- Hatch cover on top of a robot's wrist housing; a circuit board hangs from its inside.
- Opening: 42 x 58 mm. From its centre, M4 threads at (±25.5, ±25). Liquid gasket seals the joint.
- Board: 38 x 54 mm, with two 3.2 mm holes at (-15, -23) and (15, 23), on 5 mm spacers. It must come out together with the cover, so that a fuse can be changed on site.
- The outside lies under two soft pads that meet over its middle, so nothing there may stand high.
- Load: the board's weight and the arm's movements only.
- 300 a year, indoors.

To change the fuse, a technician takes off both pads, undoes four screws and lifts board and cover out in one piece. The board passes the opening with 2 mm on each side if it hangs centrally, so I keep both on one centre.

The cover is a plain plate of 60 x 70 x 3 mm with 5 mm corners, laser-cut from 5052 aluminium and painted. It overlaps the opening by 9 mm on the screw sides and 6 mm on the others, enough for the gasket. The fixing holes are 4.5 mm.

Two M3 threads take the board's screws. They are tapped right through: 3 mm of plate gives six turns, plenty for a small board, and the board needs no nut or screw head outside under the pads.

The part in CadQuery (millimetres):

```python
"""Board lid, drawn upside down: z = 0 is the outside, under the pads, and the board hangs from the face at z = 3."""

import cadquery as cq

CLEAR = {3: 3.4, 4: 4.5, 5: 5.5, 6: 6.6, 8: 9, 10: 11}
LID_T = 3
HATCH = {
    1: dict(x=-143, opening=(42, 58), lid=(60, 70), screws=(51, 50)),
    -1: dict(x=-131, opening=(66, 72), lid=(84, 83), screws=(75, 50)),
}  # above for the board, below for the valves
IO_HOLES = [(-15, -23), (15, 23)]


def corners(w, h):
    return [(u * w / 2, v * h / 2) for u in (-1, 1) for v in (-1, 1)]


def oblong(w, h, r, t):
    return cq.Workplane("XY").rect(w, h).extrude(t).edges("|Z").fillet(r)


def board_lid():
    lid = oblong(*HATCH[1]["lid"], 5, LID_T)
    holes = [(CLEAR[4], corners(*HATCH[1]["screws"])), (3, IO_HOLES)]  # diameter, points
    for d, points in holes:
        lid = lid.cut(cq.Workplane("XY").pushPoints(points).circle(d / 2).extrude(LID_T))
    return lid


result = board_lid()
```
